This gear takes a servo motor's torque into a gear unit: 6 Nm at peak in both directions, up to 5,000 rpm, in oil. The wheel asks for 13 teeth of normal module 0.9, 20° pressure angle, 15° left-hand helix and 0.3 profile shift. Measured forward from the shaft's end face, the teeth must cover 9 to 26 mm. The shaft is 17 outside there, with a blind 12 mm bore, 22 deep, and a 6 mm air pocket in its floor. A separate ring with a 12 mm bore surrounds the part over the first 5 mm. The tooth force across the axis is 1,060 N at peak. The motor is later pressed together against the gear's tip. 2,000 a year.

Small teeth under reversing load need a hard skin on a tough core, so I use 16MnCr5: turned, hobbed, case-hardened all over and ground on the shank.

The teeth are 19 long, 14.5 across the tips, and thinned by 0.05 for backlash. Behind them a 3 mm neck of 10.4, the root diameter, lets the hob run out. It then flares over 2.5 mm to the shank, which still clears a 32 mm hob. There 1,060 N × 12.5 mm bends it with 120 MPa. The weakest section is the shank at the shaft's mouth: 1,060 N × 17.5 mm bends it with 109 MPa, and the edge of the press fit about doubles that in fatigue, to some 220 MPa. 16MnCr5 stands about 500 MPa in reversed bending, so both hold.

The shank is 12.03 in the 12 mm bore. That gives about 130 MPa of pressure, and 130 × π × 12 × 20.7 × 0.1 × 6 mm = 60 Nm of grip, ten times the peak, so no key is needed. It is long enough to stop on the bore's floor, and the later pressing force goes straight through steel.

CAD program (build123d, mm):

```python
"""Pinion. Z runs from its tip, at 0, toward the shank; the shaft's end face is at z = 27."""

import math
from build123d import *

LEAD = 0.5  # lead-in chamfers
TEETH_L = 19
NECK_L = 3
COLLAR_L = 5
MODULE, TEETH, HELIX, SHIFT, PRESSURE_ANGLE, BACKLASH = 0.9, 13, -15, 0.3, 20, 0.05  # the flanks are hobbed and hardened but not honed
PITCH_D = MODULE * TEETH / math.cos(math.radians(HELIX))
PINION_D = PITCH_D + 2 * MODULE * (1 + SHIFT)
ROOT_D = PITCH_D - 2 * MODULE * (1.25 - SHIFT)
NECK_D, CENTRE_D = 10.4, 4
SHANK_D = 12
SHANK_BORE_L = 22
SHANK_GRIP = 0.03
SHANK_LEAD = 0.8
FLARE_L, FLARE_R = 2.5, 4  # under the collar the neck widens to the shank, clear of the hob
PINION_L = TEETH_L + NECK_L + COLLAR_L + SHANK_BORE_L  # the shank stops on the floor of its bore


def polar(radius, angle):
    return radius * math.cos(math.radians(angle)), radius * math.sin(math.radians(angle))


def outline(corners, plane=Plane.XY):
    """A sketch through corners (u, v), or (u, v, radius) where they are rounded."""
    with BuildSketch(plane) as sketch:
        Polygon(*[c[:2] for c in corners], align=None)
        for u, v, radius in (c for c in corners if len(c) == 3):
            fillet(sketch.vertices().sort_by_distance((u, v, 0))[0], radius)
    return sketch.sketch


def half_section(corners):
    """The sketch of a round piece, from corners (radius, z)."""
    return outline(corners, Plane.XZ)


def pinion_corners():
    """The turned blank of the pinion as (radius, z), from the tip to the end of the shank."""
    tip, neck, shank, flare = PINION_D / 2, NECK_D / 2, (SHANK_D + SHANK_GRIP) / 2, TEETH_L + NECK_L
    return [(tip - LEAD, 0), (tip, LEAD), (tip, TEETH_L - LEAD), (tip - LEAD, TEETH_L), (neck, TEETH_L), (neck, flare, FLARE_R), (shank, flare + FLARE_L),
            (shank, PINION_L - SHANK_LEAD), (shank - SHANK_LEAD, PINION_L)]


def tooth_gap():
    """One gap between involute teeth, square to the axis, beside the tooth on +X."""
    pressure = math.atan(math.tan(math.radians(PRESSURE_ANGLE)) / math.cos(math.radians(HELIX)))
    base = PITCH_D / 2 * math.cos(pressure)
    half_tooth = (math.pi / 2 + 2 * SHIFT * math.tan(math.radians(PRESSURE_ANGLE))) / TEETH - BACKLASH / PITCH_D + math.tan(pressure) - pressure
    radii = [base + (PINION_D / 2 + 0.1 - base) * k / 5 for k in range(6)]
    flank = [(r, math.degrees(half_tooth - math.tan(math.acos(base / r)) + math.acos(base / r))) for r in radii]
    pitch, foot = 360 / TEETH, flank[0][1]
    with BuildSketch() as gap:
        with BuildLine():
            near = Spline(*[polar(r, a) for r, a in flank])
            far = Spline(*[polar(r, pitch - a) for r, a in flank])
            ThreePointArc(polar(base, foot), polar(ROOT_D / 2, pitch / 2), polar(base, pitch - foot))
            ThreePointArc(near @ 1, polar(PINION_D / 2 + 0.5, pitch / 2), far @ 1)
        make_face()
    return gap.face()


run = TEETH_L + 2
twist = math.degrees(math.tan(math.radians(HELIX)) / (PITCH_D / 2))  # degrees a millimetre
gap = Solid.extrude_linear_with_rotation(tooth_gap().moved(Location((0, 0, -1), -twist)), (0, 0, 0), (0, 0, run), twist * run)
with BuildPart() as pinion:
    revolve(half_section([(0, CENTRE_D / 2), (CENTRE_D / 2, 0), *pinion_corners(), (0, PINION_L)]), Axis.Z)
    with PolarLocations(0, TEETH):
        add(gap, mode=Mode.SUBTRACT)

result = pinion.part
```
